This short vertical shaft is the wrist of a wafer robot's arm, in high vacuum. Heights are from the forearm's underside. A crossed-roller bearing of 25 x 41 x 8 mm sits at z 20.5 to 28.5, and its inner ring's face ends at 29.8 mm in diameter. From below comes a band pulley with a 25 mm bore, whose hub must press that ring upward; its floor is at z 11, with a central M5 screw and places for two 3 mm dowels, 8.5 mm either side of the axis: a reamed hole and a radial slot 3.02 mm wide. On top sits the hand: a 24 mm socket from z 33 to 37, a central M6 screw, and two 3 mm dowel holes at the same 8.5 mm. The hand carries 5.44 kg at 347 mm from the axis, about 20 N m with its own weight, and the drive twists it with 7.5 N m, 25 if blocked. The screws are drilled through and the dowels have a flat, so that no air is trapped in blind holes. Yearly need: 300.

Everything clamps from the two ends, so the shaft is a stepped plug, turned from 304 bar in line with its bearing seat; threads and dowel holes follow on a mill.

A 29 mm collar, 3 mm high, stops the inner ring from above and stays inside its face. Below the 25 mm seat the diameter drops to 24.96, so that bearing and pulley slide on. The end stops at z 11.2, 0.2 mm short of the pulley's floor. Tightening the M5 screw therefore clamps the bearing first.

The head is 23.96 mm for the hand's socket. The M6 screw holds the hand against tipping: even 4 kN of preload over the face's 11.5 mm radius gives 46 N m against 20. One side of the face starts to gape much earlier, though, near 13 N m. The screw must therefore be of class 80 and tightened to 6.5 kN, which keeps the face shut up to 21 N m.

Each end has two dowels pressed in, which fix the heading; with the hand blocked they take at most 25 / 0.017 = 1.5 kN each. The lower pair's holes are placed within a zone of 0.02 mm from the pilot, and the upper pair's within the same zone from the head. With two round holes the hand may still not go on over the upper pair: they leave the dowels less than 0.01 mm of play, and even with every hole in such a zone the two spacings can differ by 0.04 mm. The hand's designer is therefore asked to make one of its holes a radial slot 3.02 mm wide, like the pulley's. The hand's round hole and the slot's middle plane need the same 0.02 mm zone, from its socket, where the head has only 0.02 mm of play to each side. The two blind threads leave nearly 5 mm of solid metal between them.

The part in CadQuery (millimetres):

```python
"""Wrist shaft."""

import math
import cadquery as cq

FIT = 0.04  # clearance of a pilot, taken off the shaft
GRIP = 0.02  # interference of a dowel or a pressed ring
LEAD_IN = 0.5
CLAMP_GAP = 0.2  # left under whatever clamps a bearing, so that it bears on the ring
PITCH = {3: 0.5, 4: 0.7, 5: 0.8, 6: 1}
RB2508 = (25, 41, 8)
WRIST_BOSS = 20.5
WRIST_END = 11
WRIST_HEAD_D = 24
WRIST_TOP = 37
HEAD_PINS = [(-8.5, 0), (8.5, 0)]  # dowel holes, each in a position zone of 0.02: the lower pair's from the pilot, the upper pair's from the head


def race_d(bearing):
    """Where the inner ring's face ends and the outer ring's begins."""
    step = 0.3 * (bearing[1] - bearing[0])
    return bearing[0] + step, bearing[1] - step


def reamed(body, face, sites, d, depth, lead=0.3):
    return body.faces(face).workplane().pushPoints(sites).cskHole(d, d + 2 * lead, 90, depth)


def dowelled(body, face, sites, d, depth):
    """Reamed under size, to grip a dowel."""
    return reamed(body, face, sites, d - GRIP, depth)


def tapped(body, face, m, engaged):
    """A blind thread for so much screw; the tap drill runs on past it."""
    thread = math.ceil(2 * (engaged + 1.6 * PITCH[m])) / 2
    body = body.faces(face).workplane().hole(m, thread)
    return body.faces(face).workplane().hole(m - PITCH[m], thread + 2 * PITCH[m])


def shaft_end(body, m, pins):
    """Thread and dowel holes that fix a pulley under a shaft."""
    body = tapped(body, "<Z", m, 7.5)
    return dowelled(body, "<Z", pins, 3, 6)


end, shoulder, seat, collar = WRIST_END + CLAMP_GAP, WRIST_BOSS + RB2508[2], RB2508[0], math.floor(race_d(RB2508)[0])
pilot_r, head_r = (seat - FIT) / 2, (WRIST_HEAD_D - FIT) / 2

shaft = (
    cq.Workplane("XZ")
    .polyline([
        (0, end),
        (pilot_r - LEAD_IN, end),
        (pilot_r, end + LEAD_IN),
        (pilot_r, WRIST_BOSS - 0.5),
        (seat / 2, WRIST_BOSS),
        (seat / 2, shoulder),
        (collar / 2, shoulder),
        (collar / 2, shoulder + 3 - 0.3),
        (collar / 2 - 0.3, shoulder + 3),
        (head_r, shoulder + 3),
        (head_r, WRIST_TOP - LEAD_IN),
        (head_r - LEAD_IN, WRIST_TOP),
        (0, WRIST_TOP),
    ])
    .close()
    .revolve(360, (0, 0), (0, 1))
)
shaft = shaft_end(shaft, 5, HEAD_PINS)
shaft = tapped(shaft, ">Z", 6, 6.5)
shaft = dowelled(shaft, ">Z", HEAD_PINS, 3, 4.5)

result = shaft
```
